The two rear motors of a small drone sit in round pods that are open underneath. Close them: 200,000 pieces a year.

Measure from the motor's axis and the pod's lower face, z up. The pod is 20.2 mm across outside and 17.8 inside. The motor stands on a deck whose underside is at z 6.1 and which is 1.2 thick. Its base has M1.6 threads 2.0 mm deep at radius 6, at 0°, 120° and 240°. The one at 0° already has its screw, whose head hangs 1.3 below the deck. The other two are free, and the motor needs screws there as well. M1.6 x 4 pan heads, 3.2 across, are in stock.

Three motor wires come down through the deck at 180° and leave sideways there, so keep that side open. The floor is 21 mm below. A tail-low landing can scrape the pod.

The two free threads can hold cap and motor together, which saves separate fasteners. Two bosses rise from the cap and bear under the deck at z 6.1. Each is a deep well from below with a 1.0 mm floor for the screw head. A 4 mm screw then passes 1.0 of cap and 1.2 of deck, and enters the motor by 1.8 mm, short of the 2.0 available.

The plate is 1.0 mm ABS, 19.7 across, a little inside the pod's edge so that it does not catch. A low spigot, 17.6 across, centres it. The spigot is cut away over 10.8 mm at both ends of the wires' line, so nothing pinches them.

A skid, 6 x 10 mm, stands 1.1 below the plate and takes the scrapes up to a lean of about 16°. The plate is open above it, which keeps the wall even. In a steeper landing the plate's chamfered rim touches first, and still shields the pod. The piece is injection moulded, with pins in the cavity for the wells.

The part in CadQuery (millimetres):

```python
"""Pod cap."""

import math
import cadquery as cq

RIB = 1.0
RIB_DRAFT = 0.6
HEAD_ROOM = 3.7
POD_D, POD_H, POD_WALL, POD_RECESS, POD_DECK, CAP_T = 20.2, 9.8, 1.2, 2.5, 1.2, 1.0
MOTOR_BOLT_R = 6
MOTOR_M = 1.6


def slope(angle):
    return math.tan(math.radians(angle))


def prism(width, length, start, stop, draft, r):
    """A rounded rectangle drawn from start to stop along z; it narrows by the draft, and r rounds its corners."""
    shrink = abs(stop - start) * slope(draft)
    first = cq.Sketch().rect(width, length).vertices().fillet(r)
    last = cq.Sketch().rect(width - 2 * shrink, length - 2 * shrink).vertices().fillet(r - shrink)
    return (
        cq.Workplane("XY")
        .placeSketch(
            first.moved(cq.Location(cq.Vector(0, 0, start))),
            last.moved(cq.Location(cq.Vector(0, 0, stop))),
        )
        .loft(ruled=True)
    )


def motor_screws():
    """The motor's three threads: the first has its own screw, the other two also hold the cap."""
    return [
        (MOTOR_BOLT_R * math.cos(math.radians(angle)), MOTOR_BOLT_R * math.sin(math.radians(angle)))
        for angle in (0, 120, 240)
    ]


CAP_SEAT = POD_H - POD_RECESS - POD_DECK  # the caps' bosses bear under the pod's deck
CAP_HEAD_Z = CAP_SEAT - 1.0


def cap_bores():
    r = (HEAD_ROOM - 0.3) / 2
    depth = CAP_HEAD_Z + 4
    bore = cq.Solid.makeCone(r + depth * slope(RIB_DRAFT), r, depth, cq.Vector(0, 0, -4))
    return cq.Workplane("XY").pushPoints(motor_screws()[1:]).eachpoint(lambda loc: bore.moved(loc))


def cap_plate():
    plate = (
        cq.Workplane("XY")
        .circle((POD_D - 0.5) / 2)
        .extrude(-CAP_T)
        .faces("<Z")
        .edges()
        .chamfer(0.4)
    )
    # spigot, open toward the wires
    spigot = (
        cq.Workplane("XY")
        .circle(POD_D / 2 - POD_WALL - 0.1)
        .circle(POD_D / 2 - POD_WALL - 0.1 - RIB)
        .extrude(0.9)
        .cut(cq.Workplane("XY").rect(2 * POD_D, 2 * 5.4).extrude(0.9))
    )
    r = (HEAD_ROOM + 1.4) / 2
    boss = cq.Solid.makeCone(r + CAP_SEAT * slope(RIB_DRAFT), r, CAP_SEAT)
    bosses = cq.Workplane("XY").pushPoints(motor_screws()[1:]).eachpoint(lambda loc: boss.moved(loc))
    threads = (
        cq.Workplane("XY")
        .pushPoints(motor_screws()[1:])
        .circle((MOTOR_M + 0.2) / 2)
        .extrude(CAP_SEAT)
    )
    return plate.union(spigot).union(bosses).cut(threads)


result = (
    cap_plate()
    # low skid
    .union(prism(6, 10, -CAP_T, -CAP_T - 1.1, draft=20, r=2).translate((3, 0, 0)))
    .cut(prism(4, 8, 0, -CAP_T, draft=20, r=1).translate((3, 0, 0)))
    .cut(cap_bores())
)
```
